A 5.5 kg unmanned helicopter lands on two runners, one on each side. Each runner is carried by two moulded holders.

- Holders: bores of 9.6 mm, 14 mm long, on one straight line parallel to the ground and 197 mm apart between centres. Each has an M3 set screw from the outer side.
- The runner goes in endwise from the front.
- It must reach at least 30 mm behind the rear holder's centre, so that the machine doesn't sit back on its tail.
- The front must ride over grass when the machine slides forward.
- Load: 162 N upward anywhere between the holders, for a 3 g landing on one side.
- Outdoor use, wet grass.
- Make 2,000 a year.

Stock aluminium tube of 9.525 mm slides into the 9.6 mm bores as drawn, so the runner needs only sawing and one bend. The wall is 0.9 mm. At mid-span the landing gives 162 x 197 / 4 = 7,980 N mm. With a section modulus of 48 mm³ that is 166 MPa, below the 276 MPa yield of 6061-T6.

The straight part is 249 mm long. It covers both holders and can run 38 mm behind the rear one, which leaves 14 mm ahead of the front one before the bend.

The nose turns up by 22° on a 40 mm radius, about four tube diameters, and ends in a 20 mm straight. That lifts its tip by 10 mm to ride over grass. The bend stays ahead of both holders, so the straight tube can enter from the front. Anodising protects it in wet grass.

CAD program (CadQuery, mm):

```python
"""Skid, the runner. Its origin is the middle of the tube's rear end, 38 mm behind the rear holder's centre; y is forward, z up."""

import math

import cadquery as cq

SKID_D = 9.525
SKID_WALL = 0.9
SKID_STRAIGHT = 249
SKID_BEND_R = 40
SKID_BEND = 22
SKID_NOSE = 20


def bend_point(angle):
    """The point on the bend's centreline after a turn of angle degrees."""
    a = math.radians(angle)
    return (SKID_STRAIGHT + SKID_BEND_R * math.sin(a), SKID_BEND_R * (1 - math.cos(a)))


path = (
    cq.Workplane("YZ")
    .moveTo(0, 0)
    .lineTo(SKID_STRAIGHT, 0)
    .threePointArc(bend_point(SKID_BEND / 2), bend_point(SKID_BEND))
    .polarLine(SKID_NOSE, SKID_BEND)
)

skid = (
    cq.Workplane("XZ")
    .circle(SKID_D / 2)
    .circle(SKID_D / 2 - SKID_WALL)
    .sweep(path)
)

result = skid
```
